Both ends of a motor's stator stack need a piece that keeps the coils off the steel and guides the wire while it is wound, 10,000 a year. Centred on the shaft and measured from the stack's end, it faces twelve teeth 15 wide with slots between radius 54.5 and 72.5, whose paper liners stand out by 2.5; four holes of 4 on a 154 circle, a quarter turn apart and each behind the middle of a tooth; a stator bore of 104 that the rotor passes through; a housing bore of at least 162 around it; and coils of paired 1.06 wire between radius 56 and 69.8, which build up 5.5 at the inside and 9.2 at the outside. The wire is pulled tight over it at 380 V, and the winding later runs at up to about 140 °C.

It has to be stiff when hot, insulating and full of detail, so it is moulded in glass-filled PBT, parted at the face that lies on the stack.

The plate is 4 thick and repeats the slots' outline, so the liners' 2.5 ends stand inside it and no steel edge lies bare beside the wire. Where the wire turns over a tooth, the edges are bevelled.

Twelve horns, 10 high, stand 1.6 inside the inner turns, which reach 9.5, and stop one that slips from getting to the rotor. A fence at radius 75, 15 high, stands 5.2 outside the outer ones, which reach 13.2: it stops a turn that slips from getting to the housing, but only the pull of the wire keeps the coils between 56 and 69.8. The plate is 160 across, at least 1 clear of the housing all round, and its bore stands 0.4 back from the stator's, out of the rotor's way. Four tapered pegs, 3.8 at the root and 3 long, centre it within 0.1 in their holes of 4. They don't grip, so the winding fixture has to keep it against the stack until the winding ties it down. Fence and horns have 1 degree of draft. The plate's slots, bore and rim have 0.5 degrees, 0.035 over their 4: with none, the plate would shrink tight on the mould's twelve slot cores and stick. Slots and bore open and the rim narrows away from the stack, so the slots keep the steel's outline where they lie on it.

The model, in CadQuery:

```python
"""End insulator. It lies on an end of the stack: a saddle and a horn for each coil, and a fence round them all."""

import math
import cadquery as cq

LEAD_IN = 0.5
SLOTS, STATOR_BORE, TOOTH_W = 12, 104, 15
SLOT_PITCH = 360 / SLOTS
SLOT_MOUTH, SLOT_TOP, SLOT_FLOOR, SLOT_R = 3.5, 54.5, 72.5, 1.5
PEG_CIRCLE = 154
PEG_D = 3.8
PEG_L = 3
INSULATOR_OD, INSULATOR_T, INSULATOR_GAP, SADDLE_R = 160, 4, 0.4, 1.5
FENCE_R, FENCE_T, FENCE_H, HORN_H, MOULD_DRAFT = 75, 2.5, 15, 10, 1
PLATE_DRAFT = 0.5  # degrees, in the plate's slots and bore and on its rim
COIL_IN = 56
COIL_OUT = 69.8


def tan(degrees):
    return math.tan(math.radians(degrees))


def polar(r, degrees):
    return r * math.cos(math.radians(degrees)), r * math.sin(math.radians(degrees))


def ring(points):
    """A half section through (radius, z), revolved about Z."""
    return cq.Workplane("XZ").polyline(points).close().revolve(360, (0, 0, 0), (0, 1, 0))


def slot_corners(inset=0.0):
    """A slot that lies along X, as (x, y) of its upper half: at the shoulder and at the floor."""
    half = math.radians(SLOT_PITCH / 2)
    return [(x, x * math.tan(half) - (TOOTH_W / 2 + inset) / math.cos(half)) for x in (SLOT_TOP + inset, SLOT_FLOOR - inset)]


def both_halves(upper):
    """Corners over the X axis, led in by their mirror images."""
    return [(x, -y) for x, y in upper] + upper[::-1]


def slot_outline(inset=0.0):
    (x0, y0), (x1, y1) = slot_corners(inset)
    mouth = SLOT_MOUTH / 2 - inset
    points = both_halves([(STATOR_BORE / 2 - 2, mouth), (x0, mouth), (x0, y0), (x1, y1)])
    return cq.Sketch().polygon(points + points[:1]).vertices(">X").fillet(SLOT_R - inset).reset()


def around(tool, start=0.0):
    """A copy of the tool for every slot, the first one turned by the start angle."""
    return cq.Workplane("XY").polarArray(0, start, 360, SLOTS).eachpoint(lambda loc: tool.val().moved(loc))


PEG_HOLES = [polar(PEG_CIRCLE / 2, a) for a in (45, 135, 225, 315)]

# the plate: its bore and slots open away from the stack, and its rim narrows, to leave the mould
bore, rim, plate_lean = STATOR_BORE / 2 + INSULATOR_GAP, INSULATOR_OD / 2, INSULATOR_T * tan(PLATE_DRAFT)
insulator = ring([(bore, 0), (rim, 0), (rim - plate_lean, INSULATOR_T), (bore + plate_lean, INSULATOR_T)])
slot = (
    cq.Workplane("XY")
    .placeSketch(slot_outline(), slot_outline(-plate_lean).moved(cq.Location(cq.Vector(0, 0, INSULATOR_T))))
    .loft(ruled=True)
)
insulator = insulator.cut(around(slot))

# the saddles' edges are bevelled where the wire bends over them
for side in (-1, 1):
    edge = [(side * y, z) for y, z in ((TOOTH_W / 2 - SADDLE_R / 2, INSULATOR_T), (TOOTH_W / 2 + 1, INSULATOR_T), (TOOTH_W / 2 + 1, INSULATOR_T - SADDLE_R / 2 - 1))]
    bevel = (
        cq.Workplane("YZ")
        .workplane(offset=COIL_IN - LEAD_IN)
        .polyline(edge)
        .close()
        .extrude(COIL_OUT - COIL_IN + 2 * LEAD_IN)
    )
    insulator = insulator.cut(around(bevel, SLOT_PITCH / 2))

horns = (
    cq.Sketch()
    .circle(SLOT_TOP - 0.1)
    .circle(STATOR_BORE / 2 + INSULATOR_GAP + 0.1, mode="s")
    .parray(STATOR_BORE / 2, 0, 360, SLOTS)
    .rect(SLOT_MOUTH * 3, SLOT_MOUTH + 2, mode="s")
    .reset()
    .vertices()
    .fillet(0.6)
    .reset()
)
insulator = insulator.union(
    cq.Workplane("XY", origin=(0, 0, INSULATOR_T)).placeSketch(horns).extrude(HORN_H - INSULATOR_T, taper=MOULD_DRAFT)
)

lean = (FENCE_H - INSULATOR_T) * tan(MOULD_DRAFT)
fence = ring([(FENCE_R, INSULATOR_T), (FENCE_R + FENCE_T, INSULATOR_T), (FENCE_R + FENCE_T - lean, FENCE_H), (FENCE_R + lean, FENCE_H)])
insulator = insulator.union(fence).faces(">Z").edges().chamfer(LEAD_IN)

peg = cq.Solid.makeCone(PEG_D / 2 - 0.2, PEG_D / 2, PEG_L)
pegs = (
    cq.Workplane("XY", origin=(0, 0, -PEG_L))
    .pushPoints(PEG_HOLES)
    .eachpoint(lambda loc: peg.moved(loc), useLocalCoordinates=True)
)
insulator = insulator.union(pegs)

result = insulator
```
